Teaching modules clip to both ends of a small robot on a hinge, and are set by hand to one of 16 angles. This piece is the robot's half of that hinge. 200 a year.

Datum: the outer face of the end wall, on the robot's centre line, at the hinge's height.

- Modules: axis 9.4 mm out from the wall. Four lugs 4.6 mm thick at 13.8 mm pitch, noses 12 mm across, holes 6 mm. The module's dimples want 16 bumps, 1.2 mm across and 0.6 mm high, on a 4.4 mm radius, on the faces inside the comb only.
- Wall: 2.4 mm thick, with slots open at the top: 2.7 mm wide at ±4.2 mm and 1.9 mm at ±15.3. Behind the outer two are pockets 8 mm wide and 3.4 mm deep. The inner two run on only 0.4 mm behind the wall, and end in solid plastic. All end 6 mm below the axis, and a deck closes them 6.4 mm above it.

A module weighs 50 g, up to 40 mm beyond the axis. Expect knocks.

The module pulls at the wall with 0.5 N x (40 + 9.4) mm = 25 N mm, which is little. Knocks and the snap of the module between the lugs decide the rest, so the layers must run along the lugs. The mount is filament-printed flat in PETG, in fine layers for the 0.6 mm index bumps.

A base 50 mm wide joins the four lugs, with small fillets at their roots. Its ends slope up to 4.6 mm deep against the outer lugs. The round noses run out at 45° toward the print bed, so they need no support. The outer holes have a lead-in.

Between the lugs the base is cut back to 2.4 mm deep. At 4.6 mm its face would be 4.7 mm from the axis, but the rings of bumps reach out to 5 mm. The rear bump of each ring would run into the base, and a module's nose wide enough for whole dimples would strike it by at least 0.3 mm. The cut leaves 9.3 - 2.4 - 0.8 = 6.1 mm from the axis to the root fillets, enough for a nose 12 mm across.

Four ribs go through the wall's slots. The outer two end in heads 7.6 mm wide and 3 mm deep, which can't pull back through a 1.9 mm slot. The piece is 12 mm high, so it slides down to the slots' floor and the deck shuts it in with 0.4 mm of play. No screw or glue is needed.

The part in FreeCAD (millimetres):

```python
"""Mount. x = 0 at the back of its base, 0.1 mm off the wall's outer face; z = 0 on the hinge's axis."""

import math
import FreeCAD as App
import Part
from FreeCAD import Vector

SIDES = (-1, 1)
PLAY = 0.1  # a side, where a printed piece is pushed into another
LEAD_IN = 0.4
WALL = 2.4
MOUNT_H = 12
MOUNT_W, MOUNT_BASE, MOUNT_BLEND = 50, 4.6, 2
MOUNT_WEB = 2.4  # depth of the base between the lugs
LUGS, LUG_T, LUG_PITCH, LUG_REACH, LUG_HOLE = 4, 4.6, 13.8, 9.3, 6
BUMPS, BUMP_RING, BUMP_D, BUMP_H = 16, 4.4, 1.2, 0.6
MOUNT_RIBS = [(4.2, 2.4), (15.3, 1.6)]  # y, width
MOUNT_HEAD = (3, 7.6)  # on each outer rib, behind the robot's end wall


def block(x, y, length, width):
    """A box of the mount's full height, from x on, centred on y."""
    return Part.makeBox(length, width, MOUNT_H, Vector(x, y - width / 2, -MOUNT_H / 2))


def upright_edges(shape):
    return [e for e in shape.Edges if abs(e.Vertexes[0].Z - e.Vertexes[-1].Z) > MOUNT_H / 2]


r, comb = MOUNT_H / 2, (LUGS - 1) * LUG_PITCH + LUG_T
lug_faces = [((k - (LUGS - 1) / 2) * LUG_PITCH + s * LUG_T / 2, s) for k in range(LUGS) for s in SIDES]

outline = [(0, -MOUNT_W / 2), (0.6, -MOUNT_W / 2), (MOUNT_BASE, -comb / 2), (MOUNT_BASE, comb / 2), (0.6, MOUNT_W / 2), (0, MOUNT_W / 2)]
points = [Vector(x, y, -r) for x, y in outline]
base = Part.Face(Part.makePolygon(points + points[:1])).extrude(Vector(0, 0, MOUNT_H))
# the lugs start 1 mm too long; their noses are rounded below
lugs = [block(MOUNT_BASE, (k - (LUGS - 1) / 2) * LUG_PITCH, LUG_REACH + r + 1 - MOUNT_BASE, LUG_T) for k in range(LUGS)]
mount = base.multiFuse(lugs)
# the base is cut back between the lugs, clear of the bumps and a module's noses
for k in range(LUGS - 1):
    mount = mount.cut(block(MOUNT_WEB, (k - (LUGS - 2) / 2) * LUG_PITCH, MOUNT_BASE - MOUNT_WEB, LUG_PITCH - LUG_T))
mount = mount.removeSplitter()
mount = mount.makeFillet(0.8, [
    e for e in upright_edges(mount)
    if abs(e.CenterOfMass.x - MOUNT_WEB) < 0.01 and abs(e.CenterOfMass.y) < comb / 2 - 1
])
mount = mount.makeFillet(MOUNT_BLEND, [
    e for e in upright_edges(mount)
    if 0.01 < e.CenterOfMass.x < LUG_REACH and abs(e.CenterOfMass.y) > comb / 2 - 1
])

# four ribs pass through the robot's end wall
behind = WALL + 2 * PLAY
ribs = []
for side in SIDES:
    for y, width in MOUNT_RIBS:
        ribs.append(block(-behind, side * y, behind, width))
    ribs.append(block(-behind - MOUNT_HEAD[0], side * MOUNT_RIBS[1][0], *MOUNT_HEAD))
mount = mount.multiFuse(ribs).removeSplitter()

# round noses, with a 45 degree run-out toward the bed
top = Vector(LUG_REACH, -MOUNT_W, r)
run_out = Vector(LUG_REACH + r / math.sqrt(2), -MOUNT_W, -r / math.sqrt(2))
nose = Part.Arc(run_out, Vector(LUG_REACH + r, -MOUNT_W, 0), top).toShape()
sides = Part.makePolygon([
    top,
    Vector(-LUG_REACH, -MOUNT_W, r),
    Vector(-LUG_REACH, -MOUNT_W, -r),
    Vector(LUG_REACH + r * math.tan(math.radians(22.5)), -MOUNT_W, -r),
    run_out,
])
profile = Part.Face(Part.Wire([nose] + sides.Edges))
mount = mount.common(profile.extrude(Vector(0, 2 * MOUNT_W, 0)))
mount = mount.cut(Part.makeCylinder(LUG_HOLE / 2, 2 * MOUNT_W, Vector(LUG_REACH, -MOUNT_W, 0), Vector(0, 1, 0)))
mount = mount.removeSplitter()

mouths = [
    e for e in mount.Edges
    if isinstance(e.Curve, Part.Circle)
    and abs(e.Curve.Radius - LUG_HOLE / 2) < 0.01
    and abs(abs(e.CenterOfMass.y) - comb / 2) < 0.01
]
mount = mount.makeChamfer(LEAD_IN, mouths)

# index rings on the faces inside the comb
bumps = []
for y, s in lug_faces[1:-1]:
    for i in range(BUMPS):
        a = 2 * math.pi * i / BUMPS
        centre = Vector(LUG_REACH + BUMP_RING * math.cos(a), y, BUMP_RING * math.sin(a))
        bumps.append(Part.makeCone(BUMP_D / 2, BUMP_D / 5, BUMP_H, centre, Vector(0, s, 0)))

result = mount.multiFuse(bumps).removeSplitter()
Part.show(result)
```
